Two filaments of 1.75 mm reach a printer's moving head through separate tubes, and this piece leads either one into a single tube below. Measured from the centre of its flat seat on the head, the lower tube, 4 mm outside with a 2 mm bore countersunk to 3 mm, stands up 2 mm on the axis, and two M3 screws from above hold the piece at 14.5 mm to either side. The upper tubes end in push-in couplings with a 5 mm long M6 thread and a body 11.5 mm over its corners. A cable loom of 7 mm is tied to the piece 14 mm above the seat. The filament must pass without a sharp bend or a ledge to catch on. 2,000 a year.

The gentlest join is a narrow Y. Each branch leans 10°, and they meet 10 mm above the seat. At that angle the couplings decide the height: with a body 45 mm high their axes are 12 mm apart at the ports, just enough for two bodies of 11.5 mm. At 35 mm they would be 8.6 mm apart and collide.

The branches are drilled 2.5 mm and the common stem 2.8 mm, so the filament enters a wider hole. A 4.1 mm recess, 2 mm deep, locates the lower tube.

I mill the outline from aluminium 6061-T6, lying flat, and drill the passages in a jig, which gives straight, smooth bores without a mould. The thickness of 12 mm leaves 3 mm beside each M6 thread. The foot is 37 mm wide and 4 mm high for the screws. Above it a 17 mm waist takes the cable tie, and the head widens to 23 mm round the ports.

The part in FreeCAD (millimetres):

```python
"""Splitter."""

import math
import FreeCAD as App
import Part
from FreeCAD import Vector

M3_CLEAR = 3.4
HEAD_SCREW_R = 14.5
SPLITTER_W, SPLITTER_T, SPLITTER_H, SPLITTER_FOOT, SPLITTER_ANGLE, SPLITTER_MEET = 23, 12, 45, 4, 10, 10
SPLITTER_WAIST = 17
BRANCH_BORE = 2.5
STEM_BORE = 2.8
LINER_BORE, LINER_IN = 4.1, 2
PITCH = {2: 0.4, 2.5: 0.45, 3: 0.5, 4: 0.7, 5: 0.8, 6: 1}


def sin(degrees):
    return math.sin(math.radians(degrees))


def cos(degrees):
    return math.cos(math.radians(degrees))


def tan(degrees):
    return math.tan(math.radians(degrees))


def point(along, distance):
    """The point on a branch's axis, at a distance from where the branches meet."""
    p = Vector(0, 0, SPLITTER_MEET) - along * distance
    return Vector(round(p.x, 4), round(p.y, 4), round(p.z, 4))


def hole(start, along, d, depth, tap=0, tap_depth=0):
    """A drilled or tapped hole, with the drill's point."""
    r = d / 2
    bore = Part.makeCylinder(r, depth - tap_depth, Vector(0, 0, tap_depth))
    bore = bore.fuse(Part.makeCone(r, 0, r / tan(59), Vector(0, 0, depth)))
    if tap:
        bore = bore.fuse(Part.makeCylinder(tap / 2, tap_depth))
    bore.Placement = App.Placement(start, App.Rotation(Vector(0, 0, 1), along))
    return bore


def tapped(start, along, size, thread, depth):
    return hole(start, along, size - PITCH[size], depth, size, thread)


BRANCH, PORT_DEPTH = (SPLITTER_H - SPLITTER_MEET) * cos(SPLITTER_ANGLE), 8.5
UP = Vector(0, 0, 1)
# The ways down the two branches
PORTS = [Vector(-side * sin(SPLITTER_ANGLE), 0, -cos(SPLITTER_ANGLE)) for side in (-1, 1)]
SPLITTER_HOLES = [
    *[tapped(point(way, BRANCH), way, 6, 6.5, PORT_DEPTH) for way in PORTS],
    *[hole(point(way, BRANCH - PORT_DEPTH), way, BRANCH_BORE, round(BRANCH - PORT_DEPTH, 1)) for way in PORTS],
    hole(Vector(0, 0, 0), UP, LINER_BORE, LINER_IN),
    hole(Vector(0, 0, 0), UP, STEM_BORE, SPLITTER_MEET + 1),
    *[hole(Vector(x, 0, 0), UP, M3_CLEAR, SPLITTER_FOOT + 1) for x in (-HEAD_SCREW_R, HEAD_SCREW_R)]]


def splitter_body():
    # (x, z) or (x, z, corner radius)
    half = [(HEAD_SCREW_R + 4, 0), (HEAD_SCREW_R + 4, SPLITTER_FOOT),
            (SPLITTER_WAIST / 2, SPLITTER_FOOT, 3), (SPLITTER_WAIST / 2, SPLITTER_H - 16, 4),
            (SPLITTER_W / 2, SPLITTER_H - 11, 3),
            (SPLITTER_W / 2, SPLITTER_H - SPLITTER_W / 2 * tan(SPLITTER_ANGLE))]
    points = half + [(0, SPLITTER_H)] + [(-p[0], *p[1:]) for p in reversed(half)]
    corners = [Vector(p[0], -SPLITTER_T / 2, p[1]) for p in points]
    body = Part.Face(Part.makePolygon(corners + corners[:1])).extrude(Vector(0, SPLITTER_T, 0))
    for x, z, radius in (p for p in half if len(p) == 3):
        edges = [e for e in body.Edges
                 if min((e.CenterOfMass - Vector(s * x, 0, z)).Length for s in (-1, 1)) < 0.001]
        body = body.makeFillet(radius, edges)
    return body


result = splitter_body()
for bore in SPLITTER_HOLES:
    result = result.cut(bore)
result = result.removeSplitter()
Part.show(result)
```
